- Carries a servomotor's rear bearing, encoder and cable connector, and closes the stator housing to IP65.
- Datum: joint with the housing, rearward positive; x and y from the shaft axis, y up, x to the left as seen from the rear.
- Housing: 110 mm bore, 7 mm deep; M5 screws at x ±50.6, y ±32.3; a 3 mm dowel at (54.4, 21.8) stands out 2.5 mm.
- Bearing 20 x 47 x 14, from -2 to 12 mm, 261 N radial. Its outer ring must slide. Spring and shim fill 2.7 mm behind it and push back with 160 N.
- Encoder, 37 mm diameter, front face at 22 mm. Its holder is screwed (M3) at x ±31, on seats at 21.7 mm.
- Cover: joint at 36 mm, 78 mm spigot 6.5 mm long, M4 at x ±32.3, y ±40.8.
- Connector: 28 mm square, M2.5 on a 22.6 mm square, centred at 15.5 mm, seat at y = 59; five leads pass down through it and through a soft clamp, 18.6 mm in diameter and 4 mm thick, pressed into the mouth of an 18 mm hole.
- Also: M4 earth screw, M5 air port, 6 mm hole for encoder leads.
- 10,000 a year.

So many seats and bosses in one piece, at 10,000 a year, suit an A380 die casting. The die opens along the shaft with 1.5° of draft. A slide forms the top, so the connector's pad can stand above the body.

The piece is a cup that opens toward the stator, which leaves room for plugs and lead loops round the bearing hub. A 3 mm floor separates this room from the encoder's well behind it.

Apart from holes and threads, only working faces are machined: both joints, the 110 mm spigot with its O-ring groove, the 47 mm bearing seat, the 78 mm well, the seats of the encoder's holder, the air port's face and the pad. The bearing's shoulder lies at 14.7 mm, which is the ring's end plus the 2.7 mm for spring and shim.

Four ears 5 mm thick take the M5 screws. Of four small cored holes in the joint face, one is shifted to take the dowel, so the shield goes on one way only. Deep corner pockets keep the metal even.

The part in build123d (millimetres):

```python
"""Rear shield; z is 0 at the joint with the housing and positive toward the stator, so the brief's rearward distances are negative here.
SHIELD_Z and ENCODER_Z count from the motor's mounting face, 127 in front of that joint."""

import functools
import math
from build123d import *

UP = (Align.CENTER, Align.CENTER, Align.MIN)
DOWN = (Align.CENTER, Align.CENTER, Align.MAX)
STOCK = 0.5  # on the machined faces of the castings
DRAFT = 1.5  # degrees
SLIP = 0.08  # comes off a spigot's diameter
LEAD_IN = 0.5
TAP_DRILL = {2.5: 2.05, 3: 2.5, 4: 3.3, 5: 4.2, 8: 6.8}
BODY = 116
HALF = BODY / 2
TOP_FLAT, SIDE_FLAT = 33.1, 25.5  # half widths
FLANK_ANGLE, LEDGE_ANGLE = 21, 9
RIB_X, RIB_Y, RIB_ANGLE = 55.5, 35.5, 15  # the ear's outer corner, and the slope of its top; ear and flank leave room for the M8 screws that fix the motor's flange, each with a socket head on its small washer, ISO 7092
EDGE_R = 2
SCREW_X = 50.6
SCREW_Y = 32.3
SCREW_HOLE = 5.5
CORNER_VOID, VOID_DEPTH = [(14, 55.7), (31.7, 55.7), (36.4, 44)], 25  # lightens each corner of the rear shield
PIN_D, PIN_DEPTH = 3.6, 10  # small cored holes in the castings' heavy places
DOWEL = (54.4, 21.8)
REAR_SPIGOT_D = 110
SPIGOT_LENGTH = 6.5
GROOVE_FROM = 1.8
GROOVE_WIDTH = 2.7
GROOVE_DEPTH = 1.6
FLANGE_T = 14
HOUSING_LENGTH = 113
SHIELD_Z = -FLANGE_T - HOUSING_LENGTH
SHIELD_LENGTH, SHIELD_STEP, STEP_R, EAR_T = 36, 32, 4, 5
REAR_HALF, REAR_SIDE_FLAT, REAR_TOP_FLAT, REAR_BOTTOM = 55, 24.7, 32, 57  # the section at the cover
SEAT_CROWN, SEAT_R = 52.3, 100  # the arched top and bottom of the cover's seat
PAD, PAD_Y, PAD_BACK = 29, 59, 15.5  # the connector's pad: square, height over the axis, middle behind the joint
REAR_BEARING = (20, 47, 14)  # 6204 C3, the floating one
REAR_HUB_END, REAR_BEARING_FACE = 3, 2
WAVE_HIGH, SHIM_T = 2.2, 0.5  # the wave washer is 3.6 high when free, and presses with 160 N, more than the rated thrust
REAR_SHOULDER = REAR_BEARING_FACE - REAR_BEARING[2] - WAVE_HIGH - SHIM_T
WELL_D, WELL_FLOOR, WELL_SEAT, FLOOR_T = 78, -18, 7, 3  # the encoder's well
GROMMET_Y = 33
GROMMET_HOLE = 6
CUP_D, SHIELD_PIN = 103.8, (53.2, 22.8)  # the hollow toward the stator, and the cored hole behind each ledge; one is shifted to take the dowel
WAIST_FLAT, WAIST_ANGLE = 50.5, 31.5  # four flats in that hollow keep the wall behind the recesses
EARTH_R, EARTH_ANGLE, EARTH_FACE = 33.5, 135, -9  # the earth screw's boss
AIR_X, AIR_BACK, AIR_SPOT = 56, 15, 13  # M5 port for sealing air, on the +x side; it leaves the works plugged
COVER_SCREW_X = 32.3
COVER_SCREW_Y = 40.8
COVER_THREAD = 9
ENCODER_Z = -149
ARM_T = 0.3
ARM_SCREW_X = 31
ARM_SEAT = ENCODER_Z + ARM_T - SHIELD_Z
BASE_PITCH = 22.6
BASE_THREAD = 5.5
BASE_DRILLED = 7
WIRE_WAY = 18


def tan(degrees):
    return math.tan(math.radians(degrees))


def polar(radius, degrees):
    return radius * math.cos(math.radians(degrees)), radius * math.sin(math.radians(degrees))


def corners(x, y):
    return [(x, y), (-x, y), (-x, -y), (x, -y)]


def all_round(upper, lower=None):
    """A whole outline from its quarter between +x and +y; a row is x, y and perhaps that corner's radius."""
    right = [(x, -y, *more) for x, y, *more in reversed(lower or upper) if y] + list(upper)
    return right + [(-x, y, *more) for x, y, *more in reversed(right) if x]


def in_each_corner(points, radius):
    return [[(sx * x, sy * y, radius) for x, y in points] for sx, sy in corners(1, 1)]


def outline(rows):
    """A face through corners (x, y) or (x, y, radius)."""
    clockwise = sum(a[0] * b[1] - a[1] * b[0] for a, b in zip(rows, rows[1:] + rows[:1])) < 0
    with BuildSketch() as face:
        with BuildLine():
            Polyline(*[row[:2] for row in (rows[::-1] if clockwise else rows)], close=True)
        make_face()
        for x, y, radius in (row for row in rows if len(row) > 2):
            fillet(face.vertices().sort_by_distance((x, y, 0))[0], radius)
    return face.sketch


def turned(rows, arc=360, middle=180):
    """The solid that a half section of corners (r, z) or (r, z, radius) gives about z."""
    with BuildPart() as ring:
        with BuildSketch(Plane.XZ.rotated((0, 0, middle - arc / 2))):
            add(outline(rows))
        revolve(axis=Axis.Z, revolution_arc=arc)
    return ring.part


def tapered(*levels):
    """A solid with straight sides through sections (z, face)."""
    with BuildPart() as solid:
        for z, face in levels:
            with BuildSketch(Plane.XY.offset(z)):
                add(face)
        loft(ruled=True)
    return solid.part


def pocket(rows, depth):
    """A drafted core, from the cast face down."""
    with BuildPart() as core:
        with BuildSketch(Plane.XY.offset(STOCK)):
            add(outline(rows))
        extrude(amount=-depth - STOCK, taper=DRAFT)
        fillet(core.faces().sort_by(Axis.Z)[0].edges(), 0.6)
    return core.part


def boss(r, height):
    """A drafted boss with a rounded foot, up from z = 0."""
    return turned([(0, -1), (r + 0.9, -1), (r + 0.9, 0), (r, 0, 0.8), (r - 0.3, height), (0, height)])


def core_pins(places):
    return [Pos(*at, STOCK) * turned([(0, 0), (PIN_D / 2, 0), (PIN_D / 2 - PIN_DEPTH * tan(2 * DRAFT), -PIN_DEPTH, 0.8), (0, -PIN_DEPTH)]) for at in places]


def tapped(d, thread, drilled):
    """A blind tapped hole, down from z = 0."""
    return turned([(0, 0), (d / 2, 0), (d / 2, -thread), (TAP_DRILL[d] / 2, -thread), (TAP_DRILL[d] / 2, -drilled), (0, -drilled - TAP_DRILL[d] / 2 * tan(20))])


def spigot_section(d):
    """(r, distance from the joint) along a spigot with its O-ring groove and lead-in."""
    r, floor = (d - SLIP) / 2, d / 2 - GROOVE_DEPTH
    return [(r, 0), (r, GROOVE_FROM), (floor, GROOVE_FROM), (floor, GROOVE_FROM + GROOVE_WIDTH), (r, GROOVE_FROM + GROOVE_WIDTH), (r, SPIGOT_LENGTH - LEAD_IN), (r - LEAD_IN, SPIGOT_LENGTH)]


def on_flank(top_flat, x, y, slope):
    """Where the line that rises inward from (x, y) at that slope meets the flank."""
    run = (x - top_flat - (HALF - y) * tan(FLANK_ANGLE)) / (1 - tan(slope) * tan(FLANK_ANGLE))
    return x - run, y + run * tan(slope)


HOUSING_SCREWS = corners(SCREW_X, SCREW_Y)
COVER_SCREWS = corners(COVER_SCREW_X, COVER_SCREW_Y)
BASE_SCREWS = corners(BASE_PITCH / 2, BASE_PITCH / 2)
ARM_SCREWS = [(side * ARM_SCREW_X, 0) for side in (1, -1)]


def shield_section(half, side_flat, top_flat, bottom):
    waist = [(half, side_flat, EDGE_R), (*on_flank(top_flat, half, side_flat, LEDGE_ANGLE), 1.5)]
    return outline(all_round(waist + [(top_flat, HALF, EDGE_R)], waist + [(top_flat + (HALF - bottom) * tan(FLANK_ANGLE), bottom, EDGE_R)]))


def ear_section(less):
    return outline([(RIB_X - less, 18), (RIB_X - less, RIB_Y - less, 1.5), (RIB_X - 20, RIB_Y + 20 * tan(RIB_ANGLE) - less), (RIB_X - 20, 18)])


@functools.cache
def shield_skin():
    """The rear shield's outside. A slide forms the top with its pad, so the top needs no draft."""
    rear = -SHIELD_LENGTH - STOCK
    ear = tapered((STOCK, ear_section(0)), (-EAR_T, ear_section(EAR_T * tan(DRAFT))))
    ear = ear.fillet(0.6, ear.faces().sort_by(Axis.Z)[0].edges())
    with BuildPart() as skin:
        add(tapered((STOCK, shield_section(HALF, SIDE_FLAT, TOP_FLAT, HALF)), (rear, shield_section(REAR_HALF, REAR_SIDE_FLAT, REAR_TOP_FLAT, REAR_BOTTOM))))
        step = turned([(SEAT_R + 20, -SHIELD_STEP), (SEAT_R + 0.2, -SHIELD_STEP, STEP_R), (SEAT_R - 0.1, rear - 2), (SEAT_R + 20, rear - 2)], 60, 90)
        with PolarLocations(0, 2), Locations((0, SEAT_CROWN - SEAT_R)):
            add(step, mode=Mode.SUBTRACT)
        on_rim = lambda p: rear + 0.1 < p.Z < 0.1 - SHIELD_STEP and abs(p.Y) > SIDE_FLAT + 10 and (abs(p.Y) > REAR_BOTTOM - 0.2 or abs(p.X) > TOP_FLAT - 5)
        fillet([edge for edge in skin.edges() if on_rim(edge.center())], 1.2)
        add([ear, ear.mirror(Plane.XZ), ear.mirror(Plane.YZ), ear.mirror(Plane.XZ).mirror(Plane.YZ)])
        fillet([edge for edge in skin.edges(Select.NEW) if edge.center().Z < 0], 1)
        with BuildSketch(Plane.ZX.offset(HALF - 1)):
            with Locations((-PAD_BACK, 0)):
                RectangleRounded(PAD, PAD, 3)
        extrude(amount=PAD_Y + STOCK - HALF + 1, taper=3)
    return skin.part


PAD_PLANE = Plane(origin=(0, PAD_Y, -PAD_BACK), x_dir=(0, 0, 1), z_dir=(0, 1, 0))
AIR_PLANE = Plane(origin=(AIR_X, 0, -AIR_BACK), x_dir=(0, 0, 1), z_dir=(1, 0, 0))


def wire_way():
    """The cored hole under the connector, with a lead-in for the clamp."""
    return PAD_PLANE.location * turned([(0, STOCK), (WIRE_WAY / 2 + 0.9, STOCK), (WIRE_WAY / 2, -0.4), (WIRE_WAY / 2 - 0.6, -11.5), (0, -11.5)])


def shield_cores():
    return [pocket(rows, VOID_DEPTH) for rows in in_each_corner(CORNER_VOID, 1.5)] + core_pins([DOWEL, *corners(*SHIELD_PIN)[1:]])


@functools.cache
def shield_casting():
    """A cup that opens toward the stator."""
    rear, floor, tip, hub_end = -SHIELD_LENGTH - STOCK, -SHIELD_LENGTH + 3.5, SPIGOT_LENGTH + STOCK, REAR_HUB_END + STOCK
    spigot, well, bore, web = REAR_SPIGOT_D / 2 + STOCK, WELL_D / 2 - 0.4, REAR_BEARING[1] / 2 - 0.3, WELL_FLOOR + FLOOR_T
    with BuildPart() as hollow:
        add(turned([(0, tip), (CUP_D / 2, tip), (CUP_D / 2 - 1, floor, 1.5), (41.6, floor, 1.5), (41, web, 2), (28, web, 0.8), (27.3, hub_end), (bore, hub_end), (bore - 0.6, REAR_SHOULDER + STOCK, 0.8),
                    (18.5, REAR_SHOULDER + STOCK), (18.3, WELL_FLOOR), (well - 0.7, WELL_FLOOR, 0.8), (well, rear), (0, rear)]))
        for x, y in corners(*polar(1, WAIST_ANGLE)):
            split(bisect_by=Plane(origin=(x * WAIST_FLAT, y * WAIST_FLAT, 0), z_dir=(-x, -y, tan(DRAFT))))
    with BuildPart() as shield:
        add(shield_skin())
        add(turned([(0, STOCK), (spigot + 0.1, STOCK), (spigot - 0.1, tip), (0, tip)]))
        add(hollow.part, mode=Mode.SUBTRACT)
        with Locations(*[(x, y, floor - 1) for x, y in COVER_SCREWS]):
            Cone(4.6, 4.1, 11, align=UP)
        with Locations(*[(x, y, rear) for x, y in COVER_SCREWS]):
            Cone(1.5, 1.2, 8, align=UP, mode=Mode.SUBTRACT)  # cored leads for the drill
        with Locations(*[(x, y, WELL_FLOOR) for x, y in ARM_SCREWS]):
            add(boss(4, WELL_FLOOR - ARM_SEAT + STOCK), rotation=(180, 0, 0))
        with Locations((*polar(EARTH_R, EARTH_ANGLE), web)):
            add(boss(4.3, EARTH_FACE - web))
        add(shield_cores(), mode=Mode.SUBTRACT)
        add(wire_way(), mode=Mode.SUBTRACT)
    return shield.part


SHIELD_SPIGOT = spigot_section(REAR_SPIGOT_D)
SHIELD_BORE = [(REAR_BEARING[1] / 2 + LEAD_IN, REAR_HUB_END), (REAR_BEARING[1] / 2, REAR_HUB_END - LEAD_IN), (REAR_BEARING[1] / 2, REAR_SHOULDER), (17.5, REAR_SHOULDER)]
WELL_BORE = [(WELL_D / 2 + LEAD_IN, -SHIELD_LENGTH), (WELL_D / 2, 1.4 - SHIELD_LENGTH), (WELL_D / 2, WELL_SEAT - SHIELD_LENGTH), (WELL_D / 2 - 1.5, WELL_SEAT + 1.5 - SHIELD_LENGTH)]

with BuildPart() as shield:
    add(shield_casting())
    add(turned([(BODY * 0.7, 0), *SHIELD_SPIGOT, (48, SPIGOT_LENGTH), (48, 9), (BODY * 0.7, 9)]), mode=Mode.SUBTRACT)
    add(turned([(17.5, 5), (30, 5), (30, REAR_HUB_END), *SHIELD_BORE]), mode=Mode.SUBTRACT)
    add(turned([(0, -SHIELD_LENGTH - 1), (BODY * 0.7, -SHIELD_LENGTH - 1), (BODY * 0.7, -SHIELD_LENGTH), *WELL_BORE, (36, WELL_BORE[-1][1]), (36, ARM_SEAT), (0, ARM_SEAT)]), mode=Mode.SUBTRACT)
    with Locations(PAD_PLANE):
        Box(PAD + 2, PAD + 2, 1, align=UP, mode=Mode.SUBTRACT)
        with Locations(*BASE_SCREWS):
            add(tapped(2.5, BASE_THREAD, BASE_DRILLED), mode=Mode.SUBTRACT)
    with Locations(AIR_PLANE):
        Cylinder(AIR_SPOT / 2, 3, align=UP, mode=Mode.SUBTRACT)
        Cylinder(5 / 2, 8, align=DOWN, mode=Mode.SUBTRACT)
    with Locations(*HOUSING_SCREWS):
        Hole(SCREW_HOLE / 2, EAR_T + 0.5)
    with Locations(*[Pos(x, y, -SHIELD_LENGTH) * Rot(180, 0, 0) for x, y in COVER_SCREWS]):
        add(tapped(4, COVER_THREAD, COVER_THREAD + 2), mode=Mode.SUBTRACT)
    for places, d in ((ARM_SCREWS, 3), ([polar(EARTH_R, EARTH_ANGLE)], 4), ([(0, GROMMET_Y)], GROMMET_HOLE)):
        with Locations(*places):
            Hole(d / 2)

result = shield.part
```
